Our drone's plastic water tank stands on a flat cradle and is held down from above. It still needs something to stop it sliding sideways when the aircraft tilts. 150 a year.

The tank is 186 mm square with 46 mm corner radii and is lowered in from above. Four plastic posts, 14 mm across and tapped M4, stand on the cradle at (±95, ±95) mm from the tank's axis; their tops are 36 mm up. A groove round the tank starts above 45 mm, so stay below that. The cradle's hanger rods stand at (±116, ±116) mm and are 10 mm thick. Full, the tank weighs 5.7 kg; allow its whole weight sideways, 56 N. The tank's walls vary a little and must not be scratched.

A flat ring on the four posts holds the tank on every side and lets it drop in from above. It is laser-cut from 2.5 mm 5052-H32 sheet, with no tool and no bends, and tumbled so that its edges don't score the plastic.

The opening is 188 mm square, 1 mm clear of the tank all round to allow for moulded walls. Its corners have a 20 mm radius, sharper than the tank's 46 mm, so the tank touches along its flat sides only. The same corners leave metal round the 4.5 mm screw holes.

Outside, the ring is 202 mm square, which leaves sides 7 mm wide and stays well inside the hanger rods. The tank's flat bears on the middle 94 mm of a side, between posts 190 mm apart. With 56 N there and the corners taken as hinges, the bending is at most 28 N × (95 - 23.5) mm = 2.0 N m and the stress 2,000 / 20.4 mm³ = 98 MPa, below the 160 MPa at which 5052-H32 may yield. Its top is 38.5 mm up, under the groove.

The part in CadQuery (millimetres):

```python
"""Tank rail. z = 0 is its underside, which lies on the posts, 36 mm above the cradle."""

import cadquery as cq

CORNERS = [(1, 1), (-1, 1), (-1, -1), (1, -1)]
CLEAR = {3: 3.4, 4: 4.5, 5: 5.5, 6: 6.6}  # ISO 273 medium
SHEET_T = 2.5
RAIL_EDGE = 6
RAIL_CORNER_R = 20
RAIL_PLAY = 1
RAIL_POST = 95
TANK_W = 186
RAIL_POSTS = [(RAIL_POST * i, RAIL_POST * j) for i, j in CORNERS]

outside, inside = 2 * (RAIL_POST + RAIL_EDGE), TANK_W + 2 * RAIL_PLAY
opening = cq.Workplane("XY").rect(inside, inside).extrude(SHEET_T).edges("|Z").fillet(RAIL_CORNER_R)
rail = (
    cq.Workplane("XY")
    .rect(outside, outside)
    .extrude(SHEET_T)
    .edges("|Z")
    .fillet(RAIL_EDGE)
    .cut(opening)
    .faces(">Z")
    .workplane(origin=(0, 0, 0))
    .pushPoints(RAIL_POSTS)
    .hole(CLEAR[4])
)

result = rail
```
